A pipetting machine's base plate has a service opening under its deck drive, 120 × 90 mm with 8 mm corners. We need something to close it from below against dust and fingers, and a fitter must be able to take it off with a hand tool. From the opening's centre, M3 threads lie in the flat underside at x ±67 and y ±36 mm. The drive's encoder hangs into the opening and ends 2 mm above the underside; the bench is 17 mm below it. It carries only its own weight, indoors, and we need 300 a year.

Nothing loads this cover, so it is a flat plate of 1.5 mm 5052, laser cut. It stays flat because the encoder leaves only 2 mm above the underside; a panel let into the opening would use up most of that gap.

At 146 × 102 mm it overlaps the opening by 13 mm at each end and 6 mm along each side. The ends get more because the threads lie 7 mm outside the opening there. Four 3.4 mm holes at ±67 and ±36 mm take M3 screws, with 4.3 mm of metal left between hole and end. The corners are rounded to 6 mm. With the screws' low heads it hangs about 3 mm below the base, well clear of the bench.

CAD program (build123d, mm):

```python
"""Base cover."""

from typing import NamedTuple
from build123d import *

DOWN = (0, 0, -1)
SIDES = (-1, 1)
STANDING = (Align.CENTER, Align.CENTER, Align.MIN)


def corners(x, y):
    return [(i * x, j * y) for i in SIDES for j in SIDES]


def facing(out, points, along=None):
    """Places at the points, with Z along out and X along along."""
    return [Plane(p, x_dir=along, z_dir=out).location for p in points]


FOOT_H = 17
ACCESS_Y = 11
COVER_L = 146
COVER_W = 102
SHEET = 1.5
COVER_AT = Pos(0, ACCESS_Y, FOOT_H - SHEET)
CLEARANCE = {2.5: 2.7, 3: 3.4, 4: 4.5, 5: 5.5, 6: 6.6}
CAP_HEAD = {2.5: 4.5, 3: 5.5, 4: 7, 5: 8.5, 6: 10}
CAP, BUTTON, FLUSH = "ISO4762", "ISO7380", "ISO7046"
HEADS = {CAP: "Cap", BUTTON: "Button", FLUSH: "Countersunk"}


class Screws(NamedTuple):
    """A set of like screws. Each place is the mouth of a tapped hole; the head bears grip further out."""
    standard: str
    d: int
    length: int
    grip: float
    places: list

    @property
    def size(self):
        return f"{self.standard} M{self.d}x{self.length}"

    @property
    def name(self):
        return f"{HEADS[self.standard]} screw M{self.d}x{self.length}"


COVER_SCREWS = Screws(BUTTON, 3, 6, SHEET, facing(DOWN, [(x, ACCESS_Y + y, FOOT_H) for x, y in corners(67, 36)]))


def within(at, places):
    """The places as the piece that stands at at sees them."""
    return [at.inverse() * place for place in places]


def boss(d, z0, z1, points=((0, 0),), mode=Mode.ADD):
    with Locations(*[(x, y, z0) for x, y in points]):
        Cylinder(d / 2, z1 - z0, align=STANDING, mode=mode)


def bore(d, z0, z1, points=((0, 0),)):
    boss(d, z0, z1, points, Mode.SUBTRACT)


def clearance_holes(at, *sets, sunk=0):
    """Holes for the screws' shanks, with counterbores that reach sunk out from under the heads."""
    for s in sets:
        with Locations(*within(at, s.places)):
            bore(CLEARANCE[s.d], 0, s.grip)
            if sunk:
                bore(CAP_HEAD[s.d] + 0.5 + 0.5 * (s.d > 3), s.grip, s.grip + sunk)


with BuildPart() as p:
    with BuildSketch():
        RectangleRounded(COVER_L, COVER_W, 6)
    extrude(amount=SHEET)
    clearance_holes(COVER_AT, COVER_SCREWS)

result = p.part
```
